Please design the fork of a small swivelling caster for a rail carriage. Take the swivel axis and the fork's top face as datum.

A 12 mm stem, tapped M6 in its end, stands on the top face. A 12 x 21 x 5 thrust bearing round it passes the load down. The wheel is 28 mm across, with a hub 13.4 mm long and 16 mm across; its 7.94 mm pin lies 9 mm behind the swivel axis and 38.5 mm below the top face. The load is 260 N upward at the wheel.

The rail's edges rise to 47.5 mm below the top face. A cover wall stands 22.5 mm from the swivel axis. From 3 to 15 mm below the top face, the cover's ear and its screw come within 19.3 mm of that axis. The fork must turn right round beside them. There is dust and scale. We need 6,000 a year.

The fork holds a wheel between two cheeks and takes 260 N, so a folded U of sheet is enough. I use 2 mm DC01, laser-cut flat and bent over a mandrel with 2 mm inside radii. Each pin hole then bears 130 / (8 × 2) = 8 MPa.

The cheeks stand 14 mm apart, which leaves the hub 0.6 mm of total side play. The pin holes are 8.2 mm and go in with the blank. The 6.6 mm stem hole is drilled after forming, so that it sits true to the bent cheeks.

The thrust bearing can't lie on the fork alone. The bends' 4 mm outside radii leave a flat only 10 mm wide on the 18 mm wide top, so the 21 mm bearing would lie hollow at both sides. I put a flat steel washer, 12.2 x 21 x 2 mm, under it, cut from the fork's own sheet and deburred. On each side about 76 N of the load falls beyond the flat, 2.1 mm out on average, and bends the washer at 76 × 2.1 / 7.7 = 21 MPa, which is little for DC01. The washer lifts the bearing, so I ask the carriage's designer to make the bearing's seat 2 mm deeper and to keep it at least 21.2 mm wide at its floor.

Seen from the side, each cheek leans back from a 30 mm wide top to a 20 mm wide foot round the pin. Its rear edge is 19 mm behind the swivel axis. With 9 mm of half width, the farthest corner sweeps 21 mm and passes the cover wall by 1.5 mm. Beside the cover's ear the cheeks sweep 17.5 mm at its top and 19.2 mm at its foot. The screw's round head comes nearest 9 mm down and falls away below, so they pass it by 1.3 mm at the tightest, about 11 mm down. The feet end 46 mm down, 1.5 mm above the rail's edges, with 8 mm corner radii.

The model, in CadQuery:

```python
"""Caster fork."""

import cadquery as cq

CLEAR = {3: 3.4, 4: 4.5, 5: 5.5, 6: 6.6, 8: 9}  # ISO 273 medium clearance holes
RAIL_SHEET = 2.5
WAIST = 56
CASTER_D = 28
TRAIL = 9
CASTER_Z = RAIL_SHEET + CASTER_D / 2
# The bends leave a flat only 10 wide on top, so a loose steel washer, 12.2 x 21 x 2, carries the thrust bearing
FORK_SHEET, FORK_GAP, FORK_WIDTH, FORK_SKIRT, FORK_CORNER, FORK_TOP, FORK_EYE = 2, 14, 30, 9, 8, WAIST - 1, 10


def bent_block(width, top, radius):
    """A long block down from the given height, its two upper edges rounded."""
    return (
        cq.Workplane("XY", origin=(0, 0, top - FORK_TOP))
        .box(2 * FORK_WIDTH, width, FORK_TOP, centered=(True, True, False))
        .edges("|X and >Z")
        .fillet(radius)
    )


def fork_cheek():
    """One cheek from the side, down from the fork's top."""
    half, low, nose, heel = FORK_WIDTH / 2, FORK_SKIRT - FORK_TOP, -TRAIL - FORK_EYE, FORK_EYE - TRAIL
    axle = cq.Workplane("XZ").moveTo(-TRAIL, CASTER_Z - FORK_TOP).circle(4.1).extrude(2 * FORK_GAP, both=True)
    return (
        cq.Workplane("XZ")
        .polyline([(-half, 0), (-half, -8), (nose, -22), (nose, low), (heel, low), (heel, -27), (half, -13), (half, 0)])
        .close()
        .extrude(FORK_GAP, both=True)
        .edges("|Y")
        .edges("<Z")
        .fillet(FORK_CORNER)
        .cut(axle)
    )


result = (
    bent_block(FORK_GAP + 2 * FORK_SHEET, 0, 2 * FORK_SHEET)
    .cut(bent_block(FORK_GAP, -FORK_SHEET, FORK_SHEET))
    .intersect(fork_cheek())
    .cut(cq.Workplane("XY").circle(CLEAR[6] / 2).extrude(-(FORK_SHEET + 1)))
)
```
